Under a drone's battery tray, two M3 screws clamp a sliding stop from above. Somebody has to hold their nuts, and that is this part's job. Datum: midway between the screws, on the tray's flat underside.

The screws stand 43.4 mm apart and pass through slots 3.4 mm wide, along which the whole set slides 20 mm at right angles to the line between them. The nuts are self-locking, 5.5 mm across flats, and must not turn when the crew tightens from above with one key. The screws reach 6.6 mm below the tray's underside. Keep within 30 mm of the datum sideways and 8 mm fore and aft; ribs and a hatch edge lie beyond. Two per aircraft, so 200 a year. Vans reach 60 °C.

One bar for both nuts cannot spin, because each screw stops it turning about the other. It has a round end, 9 mm across, at each screw and a web 4.5 mm wide between them, so it stays inside the room on every side.

The ends are 3.6 mm thick: a 1.6 mm floor against the tray, then a hexagon pocket 2 mm deep and 5.7 mm across flats. The 0.2 mm of play lets a 5.5 mm nut drop in by hand and still blocks it from turning. The web is only as thick as the floor, since it carries no clamping force.

ABS stays firm at 60 °C. The bar is filament printed with the pockets up, so it needs no support. It is printed solid because the screws squeeze the thin floors between nut and tray.

CAD program (build123d, mm):

```python
"""Nut bar."""

from build123d import *

M3_CLEAR = 3.4
M3_NUT_SLOT = 5.7
STOP_SCREW = (21.7, 48)
NUT_BAR_W, NUT_BAR_T, NUT_BAR_FLOOR = 9, 3.6, 1.6
HANGING = (Align.CENTER, Align.CENTER, Align.MAX)

# Lies under the tray and keeps a stop's two nuts from turning
with BuildPart() as bar:
    with BuildSketch():
        with Locations((-STOP_SCREW[0], 0), (STOP_SCREW[0], 0)):
            Circle(NUT_BAR_W / 2)
    extrude(amount=-NUT_BAR_T)
    Box(2 * STOP_SCREW[0], NUT_BAR_W / 2, NUT_BAR_FLOOR, align=HANGING)
    with Locations((-STOP_SCREW[0], 0), (STOP_SCREW[0], 0)):
        Hole(M3_CLEAR / 2)
    with BuildSketch(Plane.XY.offset(-NUT_BAR_FLOOR)):
        with Locations((-STOP_SCREW[0], 0), (STOP_SCREW[0], 0)):
            RegularPolygon(M3_NUT_SLOT / 2, 6, major_radius=False)
    extrude(amount=-NUT_BAR_T, mode=Mode.SUBTRACT)

result = bar.part
```
